A stirring bar 25 mm long lies in a glass cell on a closed deck, and a motor beneath must drag it round at 200 to 1000 rpm through two bought magnets, 10 mm across and 4 mm thick, with opposite poles up; this part holds them on the shaft. Measured up from the motor's mounting face, the 5 mm shaft ends at 22 mm and has a flat, 2 mm off its axis, along the last 15 mm; the deck's underside is at 25 mm and the bar's at 32 mm. From 5 mm up, a space 48 mm across is free, the magnets' drag on the bar is estimated at 2 N mm at most, and 1,500 instruments are built a year.

Pull fades quickly with distance, so the magnets should run as near the deck as is safe. The blind bore is 9.5 mm deep and its floor rests on the shaft's end. That puts the top face at 23.5 mm, 1.5 mm under the deck and 8.5 mm from the bar, with nothing to adjust.

I turn the carrier from aluminium. Steel round the pockets would lead part of the field sideways, away from the bar. Bore and disc are cut in one chucking, so they run true.

The magnets sit 18 mm apart in a 32 mm disc, each under one end of the bar. Their pockets are 4 mm deep, so they lie flush; the pocket walls take the outward pull, and adhesive holds against the bar's.

The 13 mm hub takes an M3 set screw, which bears on the shaft's flat and so can't slip round. Whether the bar follows at full speed is to be tested.

The part in FreeCAD (millimetres):

```python
"""Magnet carrier; z = 0 is the hub's lower end, 12.5 mm above the motor's mounting face."""

import FreeCAD as App
import Part
from FreeCAD import Vector

CARRIER_D, CARRIER_H, HUB_D, HUB_H, SHAFT_BORE, SHAFT_SEAT, SET_SCREW_Z = 32, 11, 13, 5.5, 5.1, 9.5, 2.7
MAGNET_D = 10
MAGNET_H = 4
MAGNET_PITCH = 18

hub = Part.makeCylinder(HUB_D / 2, HUB_H)
disc = Part.makeCylinder(CARRIER_D / 2, CARRIER_H - HUB_H, Vector(0, 0, HUB_H))
carrier = hub.fuse(disc).removeSplitter()

carrier = carrier.cut(Part.makeCylinder(SHAFT_BORE / 2, SHAFT_SEAT))  # its floor on the shaft's end sets the gap to the deck
for i in (-1, 1):
    pocket = Vector(i * MAGNET_PITCH / 2, 0, CARRIER_H - MAGNET_H)
    carrier = carrier.cut(Part.makeCylinder(MAGNET_D / 2 + 0.05, MAGNET_H, pocket))
carrier = carrier.cut(Part.makeCylinder(1.5, HUB_D / 2 + 1, Vector(0, 0, SET_SCREW_Z), Vector(0, -1, 0)))  # M3

result = carrier
Part.show(result)
```
